- Keep light out of a dark box where a removable end panel meets its mouth.
- Datum: x from the centreline, z up from the bench.
- Panel: flat, x ±132, z 7 to 123, with 3 mm corners. The gasket stays on it when the panel is drawn away.
- Box mouth: side walls 1.5 mm thick with inner faces at x ±128; floor sheet from z 10 to 11.5; top plate from z 117 to 123.
- With the panel latched, a hard stop leaves 2 mm between it and the mouth.
- A drawer floor butts against the panel from z 13 to 19, x ±112. Latch openings reach x ±119. Both stay clear.
- Opened by hand for cleaning, so the squeeze must stay light.
- One for each instrument, 200 a year.

The 2 mm gap is fixed by a stop, so the foam's thickness alone sets the squeeze. Foam of 3 mm is pressed down by 1 mm, a third, which takes up small errors in the folded mouth and still lets a hand close the latches.

The gasket is one closed frame, laser cut from black self-adhesive sheet, so there is no joint for light to pass. Its outside matches the panel, 264 x 116 mm.

The opening is 248 x 102.5 mm. At the sides that leaves bands 8 mm wide, which reach 4 mm inside the walls. The top band is 8 mm too and overlaps the whole edge of the top plate. The lower band is only 5.5 mm, because it must end at z 12.5, just under the drawer floor. It still covers the floor sheet's edge, with 1 mm to spare above and 3 mm below.

The model, in OpenSCAD:

```openscad
// Panel gasket, drawn lying flat: y is the height above the bench, and z runs from the panel towards the box.

$fn = 96;

SLAB = 6;
BOX_X = 128;
CEILING = 117;
TOP = CEILING + SLAB;
BED = 19;
PANEL_X = 132;
PANEL_LOW = 7;
FOAM = 3;
eps = 0.01;

function span(size) = [-size / 2, size / 2];

// A box between pairs of coordinates, with its upright edges rounded.
module block(x, y, z, radius) {
    translate([x[0], y[0], z[0]])
        linear_extrude(height = z[1] - z[0])
            offset(r = radius)
                offset(delta = -radius)
                    square([x[1] - x[0], y[1] - y[0]]);
}

difference() {
    block(span(2 * PANEL_X), [PANEL_LOW, TOP], [0, FOAM], 3);
    block(span(2 * BOX_X - 8), [BED - SLAB - 0.5, CEILING - 2], [-eps, FOAM + eps], 3);
}
```
